- A lift-off hood over a glass tank needs two side walls, interchangeable left and right.
- Datum: z = 0 on the tank's glass roof.
- Front and rear walls have recesses for this wall's ends: 6 mm wide, with floors 326 mm apart.
- The hood's top boards are 6 mm thick, at z = 26.5 to 32.5. Their ends stop 3.2 mm inside this wall's outer face.
- The tank's side glass is 8 mm inside the outer face; 2 mm of play is wanted, and some guidance as the hood is lowered.
- The other walls run from z = −44.5 to 32.5.
- A rest 26.5 mm high is fixed to the inner face and stands on the roof. It carries a 20 N load on top, nearly all of it when that is set down at this side.
- Damp air; 2,000 a year.

The ends of this wall sit in recesses in its neighbours, so they stay square and full thickness: 326 mm long, 6 mm thick. That matches the 6 mm recess and leaves 2 mm to the glass.

Along the top, a rebate 6 mm high and 3 mm deep takes the ends of the top boards. The 3 mm lip outside hides their cut edges, with 0.2 mm left for glue. The boards brace the corners once they are in.

The inner face is bevelled over its lowest 12 mm, from 6 to 3 mm, so the hood slides over the glass even when set down 5 mm to one side.

The piece is wood-grain faced MDF, 77 mm high, ripped, bevelled and rebated, with varnished edges. It is the same end for end, so one part fits both sides. The rest takes the load on top to the roof, and the wall's lower edge hangs free.

The model, in FreeCAD:

```python
"""Side skirt, lying on its outer face: z runs inward, and y up from the lower edge.

y = 44.5 is level with the top of the tank's glass roof, the brief's z = 0.
"""

import FreeCAD as App
import Part
from FreeCAD import Vector

TANK_D = 316
BOARD, HOOD_H, HOOD_PLAY = 6, 77, 2
LIP = 3  # left by the rebates for the corners and the top
BEVEL_H = 12  # the skirts thin to the lip at their lower edge, and lead the hood over the glass
HOOD_D = TANK_D + 2 * (HOOD_PLAY + BOARD)
SIDE_L = HOOD_D - 2 * LIP

profile = [
    (0, 0),
    (HOOD_H, 0),
    (HOOD_H, LIP),
    (HOOD_H - BOARD, LIP),
    (HOOD_H - BOARD, BOARD),
    (BEVEL_H, BOARD),
    (0, LIP),
]
points = [Vector(-SIDE_L / 2, y, z) for y, z in profile]
face = Part.Face(Part.makePolygon(points + points[:1]))
result = face.extrude(Vector(SIDE_L, 0, 0))

Part.show(result)
```
